Two of these cores in each pump, 800 a year, carry the coils that hold a spinning shaft afloat by pulling on it from four sides, with currents that change quickly. Measured from the shaft's axis, the steel on the shaft has a radius of 19.5 mm and can drop 0.1 mm when power fails, without touching. Four wound bobbins, with windows of 12.1 mm across by 18.1 mm along the shaft, are put in through the bore and pushed outward onto their poles at 0, 90, 180 and 270°; each is 22.2 mm wide and ends up between radius 20.6 and 34.1 mm. Outside is an aluminium column with an 84 mm bore, which must grip the core up to 110 °C; a 3 mm key lies at 0° on the bore's radius, and four 6 mm cable ducts pass at radius 37 mm, at 45° and every 90° from there.

Fast-changing currents would drive eddy currents in solid iron, so the core is a pile of laser-cut 0.2 mm electrical steel, bonded to a height of 18 mm.

Four poles 12 mm wide carry the bobbins, and four return poles stand between them. The return poles are 7 mm wide, which leaves 22.6 mm between their tips for a 22.2 mm bobbin; at 8 mm the opening would be 21.8 and the bobbin would not pass. The pole faces lie at radius 19.8 mm, a gap of 0.3 mm against a drop of 0.1.

The yoke is 6 mm wide, half a wound pole, because the flux splits two ways behind it. Round each duct the iron bulges inward to keep that width. The keyway sits behind a wound pole, where the iron is deepest.

The outside radius is 42.045 mm. By 110 °C the column outgrows the steel by 11.6e-6 × 90 × 42 = 0.044 mm, so the heated-on column still just grips. Only 0.001 mm is left, and a laser cuts no closer than some 0.03 mm. So the sheets are cut with 0.2 mm of stock on the outside and in the bore, and both are ground after bonding: the pole faces to radius 19.8 mm, and the outside to a radius 0.045 to 0.055 mm over that of its column's bore as measured.

The part in build123d (millimetres):

```python
"""Bearing core. Four E-shaped magnets: a wound pole on each axis, and shared return poles between them."""

from build123d import *

slip = 0.05
core_shrink = 0.045
column_r = 50
core_r = 42
core_h = 18
ducts = (37, 4, 45)
duct_d = 6
key_w = 3
yoke_r, pole_w, return_pole_w, pole_gap = 36, 12, 7, 0.3
pack_r = 19.5
keyway_w = key_w + 2 * slip


def keyway(height):
    with BuildPart() as way, Locations((core_r, 0, height / 2)):
        Box(keyway_w, keyway_w, height)
    return way.part


stock = 0  # for grinding, on the outside and in the bore: 0.2 on the sheets as cut, 0 on the finished core

with BuildPart() as core:
    with BuildSketch():
        Circle(column_r)
        Circle(yoke_r, mode=Mode.SUBTRACT)
        with PolarLocations(*ducts):
            Circle(duct_d / 2 + core_r - yoke_r)  # the yoke keeps its width past each duct
        Circle(core_r + core_shrink + stock, mode=Mode.INTERSECT)
        for width, first in ((pole_w, 0), (return_pole_w, 45)):
            with PolarLocations(yoke_r / 2 + 1, 4, first):
                Rectangle(yoke_r, width)
        Circle(pack_r + pole_gap - stock, mode=Mode.SUBTRACT)
        with PolarLocations(*ducts):
            Circle(duct_d / 2, mode=Mode.SUBTRACT)
    extrude(amount=core_h)
    add(keyway(core_h), mode=Mode.SUBTRACT)

result = core.part
```
